A 40 mm steel pin joins a pulling rod to a robot's link arm, and something must keep it from sliding out or turning in its bore. The pin's end lies flush with the floor of an oval pocket in the arm, 102 mm long and 64 mm wide and centred on the pin; from that centre, along the pocket, the pin has M8 threads at −12 and +12 mm and the arm has one at +38 mm, all 17 mm deep. If the rod's bearing seizes, it drags the pin round with 155 N m, and the joint must come apart with a spanner on site; 1,500 a year.

One flat plate across pin and arm stops both movements. Screwed to the pin and resting on the pocket floor, it keeps the pin from going in; its third screw, in the arm, keeps it from coming out or turning.

A seized bearing loads that third screw with 155 / 0.038 = 4.1 kN. The two pin screws share that force and also carry the couple, 155 / 0.024 = 6.5 kN each, so the worse one takes about 8.5 kN. On a plate 6 mm thick that is 8,500 / (8 × 6) = 177 MPa of bearing pressure, which S235 stands.

The outline is an oval of 98 by 60 mm, 2 mm inside the pocket all round, and it overlaps the arm by 10 mm on each side of the pin. The three holes are 9 mm. It is laser-cut, tumbled and powder-coated, with no machining.

The part in FreeCAD (millimetres):

```python
"""Lock plate."""

import FreeCAD as App
import Part
from FreeCAD import Vector

CLEAR = {3: 3.4, 4: 4.5, 5: 5.5, 6: 6.6, 8: 9, 10: 11, 12: 13.5, 16: 17.5}


def drill(shape, z, points, d, depth):
    """Plain holes from the plane down."""
    return shape.cut([Part.makeCylinder(d / 2, depth, Vector(u, v, z), Vector(0, 0, -1)) for u, v in points])


LOCK_SCREWS = [(-12, 0), (12, 0), (38, 0)]
LOCK_T = 6
thickness = LOCK_T
holes = [(LOCK_SCREWS, CLEAR[8])]

outline = Part.Wire([
    Part.LineSegment(Vector(-19, -30, 0), Vector(19, -30, 0)).toShape(),
    Part.Arc(Vector(19, -30, 0), Vector(49, 0, 0), Vector(19, 30, 0)).toShape(),
    Part.LineSegment(Vector(19, 30, 0), Vector(-19, 30, 0)).toShape(),
    Part.Arc(Vector(-19, 30, 0), Vector(-49, 0, 0), Vector(-19, -30, 0)).toShape(),
])
piece = Part.Face(outline).extrude(Vector(0, 0, thickness))
for at, d in holes:
    piece = drill(piece, thickness, at, d, thickness)

result = piece
Part.show(result)
```
